Six porcelain bushings carry the line through the side walls of an outdoor switch's gas-filled tank. This part seals one bushing to the wall. It keeps SF6 in, at up to 0.2 bar above the air outside when hot, and rain out, from −30 to +55 °C.

Take the bushing's axis as datum. The flat steel wall has a 90 mm hole. The bushing's ground spigot, 89.4 mm across, stands in it. The ground flange facing the wall is 116 mm in diameter, with two flats 106 mm apart. A metal clamp presses on the flange and comes to rest on four bosses, which leaves 3.2 mm between flange and wall. The bosses leave a circle of 137 mm free.

The flange must not touch the wall. The bushing may be fitted by someone who can't see the flats. Plan for 12,000 a year.

Because the clamp stops on its bosses, the gap is always 3.2 mm and the free thickness alone decides the squeeze. I take 4 mm sheet, which is pressed together by 0.8 mm, or 20%. The bolts can't crush it further, and the porcelain rests on rubber all round.

The ring is 116 mm outside and 90 mm inside. The bore matches the wall's hole, so the bushing's spigot centres the ring while it is fitted. The outside follows the round of the flange. At the two flats it stands out by 5 mm, but 8 mm of squeezed width is left there. In return the ring has no right way round and can't be fitted wrongly.

EPDM withstands ozone and weather and is still elastic at −30 °C. A flat ring with no other features is die-cut from sheet, which suits 12,000 a year with a simple knife.

CAD program (CadQuery, mm):

```python
"""Bushing gasket."""

import cadquery as cq

GASKET_SHEET = 4
BUSHING_HOLE = 90  # tank hole for 630 A bushings
BUSHING_FLANGE_D = 116

outside = BUSHING_FLANGE_D
bore = BUSHING_HOLE
length = GASKET_SHEET

result = (
    cq.Workplane("XY")
    .circle(outside / 2)
    .circle(bore / 2)
    .extrude(length)
)
```
